A fitter presses this piece with a finger to free a plug-on switch block from a fixed 20 mm spigot, and it must snap back by itself when the block is pushed on again. The spigot enters from the front and has a groove 17.6 mm across and 3.15 mm wide; the latch slides square to the spigot's axis in a slot 5.8 mm deep, between walls 16.6 mm from the axis on both sides, and leaves through a 10.5 mm wide opening; the block's side lies 21 mm from the axis. A coil spring, 3.6 mm across and 7 mm long when free, pushes it outward from the wall on the far side; the latch must hold an 80 N rearward tug on the wiring, and yearly demand is 100,000.

The finger, the spigot and the spring lie on one line, so the latch is a flat frame round the spigot with a tab at one end and a spring tail at the other.

At rest a lip on the tail side stands 1.1 mm into the groove. Pressing moves the frame 1.6 mm, which clears the spigot by 0.5 mm. Shoulders on the tab side and the end of the tail meet the slot's walls and set that travel. The lip bears on a crescent of about 20 mm², so 80 N is only 4 MPa and plain PA6 is enough.

The lip is 2.75 mm thick, half the frame, and has a 30° lead-in at the front, so the spigot pushes it aside. The spring sits in a pocket 11.4 mm from the axis, open at the back for assembly, and pushes with about 3 N at rest. The tab reaches 25.2 mm and is hollowed from behind. The piece is injection moulded, parted through its middle, and needs no slides.

CAD program (CadQuery, mm):

```python
"""Latch. Lies along x, the tab toward +x; z = 0 is its middle."""

import math

import cadquery as cq

DRAFT = 0.5
PLAY = 0.2  # a side, between mouldings that run on each other
FIT = 0.1  # a side, between mouldings that nest
SPIGOT_D = 20
LATCH_R = 25.2
LATCH_W = 10
LATCH_T = 5.5
LATCH_STEP = 0.25
LATCH_TRAVEL, LATCH_RING_R, LIP_T, LIP_REACH, TAIL_W = 1.6, 11.9, LATCH_T / 2, 1.3, 7
LATCH_STOP = 16.6
LATCH_SEAT = 11.4
LATCH_SHOULDER_W = 13
LATCH_SPRING = (0.4, 3.6, 4, 7, LATCH_STOP - LATCH_SEAT)


def level(z, x=0):
    return cq.Workplane("XY", origin=(x, 0, z))


face, bore = -LATCH_T / 2, SPIGOT_D + 2 * PLAY
tail = LATCH_STOP - LATCH_TRAVEL

# Frame round the spigot, with stop shoulders and a tail for the spring
latch = (
    cq.Workplane("XY")
    .moveTo(LATCH_TRAVEL / 2, 0)
    .slot2D(LATCH_TRAVEL + 2 * LATCH_RING_R, 2 * LATCH_RING_R)
    .extrude(LATCH_T / 2, taper=DRAFT)
    .moveTo(LATCH_STOP / 2, 0)
    .rect(LATCH_STOP, LATCH_SHOULDER_W)
    .extrude(LATCH_T / 2, taper=DRAFT)
    .moveTo(-tail / 2, 0)
    .rect(tail, TAIL_W)
    .extrude(LATCH_T / 2, taper=DRAFT)
    .mirror("XY", union=True)
)

# The tab's front half is stepped in
for step, end in ((0, -face), (LATCH_STEP, face)):
    r, w = LATCH_R - step, LATCH_W / 2 - step
    x = math.sqrt(r**2 - w**2)
    outline = (
        cq.Sketch()
        .segment((0, -w), (x, -w))
        .arc((r, 0), (x, w))
        .segment((0, w))
        .close()
        .assemble()
        .vertices(">X")
        .fillet(0.8)
    )
    rim = cq.selectors.BoxSelector(
        (LATCH_STOP + 1, -LATCH_W, end - FIT), (LATCH_R, LATCH_W, end + FIT)
    )
    latch = (
        latch.union(cq.Workplane("XY").placeSketch(outline).extrude(end, taper=4))
        .edges(rim)
        .fillet(0.4)
    )

latch = latch.cut(
    level(face + LIP_T, LATCH_TRAVEL / 2).slot2D(LATCH_TRAVEL + bore, bore).extrude(LATCH_T)
)

# The lip that stands in the spigot's groove, and its lead-in
latch = latch.cut(
    level(face, (LIP_REACH + LATCH_TRAVEL) / 2)
    .slot2D(LATCH_TRAVEL - LIP_REACH + bore, bore)
    .extrude(LATCH_T)
)
latch = latch.cut(level(face, LIP_REACH).circle(bore / 2 + 0.9).extrude(LIP_T, taper=30))

# The spring drops into its pocket from behind
latch = latch.cut(
    level(-face, -LATCH_SEAT - TAIL_W / 2)
    .rect(TAIL_W, LATCH_SPRING[1] + 2 * PLAY)
    .extrude(-LATCH_SPRING[1] - PLAY, taper=DRAFT)
)
pocket = cq.Sketch().rect(9.5, LATCH_W - 4).vertices().fillet(1)
latch = latch.cut(
    level(-face, LATCH_R - 2 - 9.5 / 2).placeSketch(pocket).extrude(1.8 - LATCH_T, taper=DRAFT)
)

result = latch
```
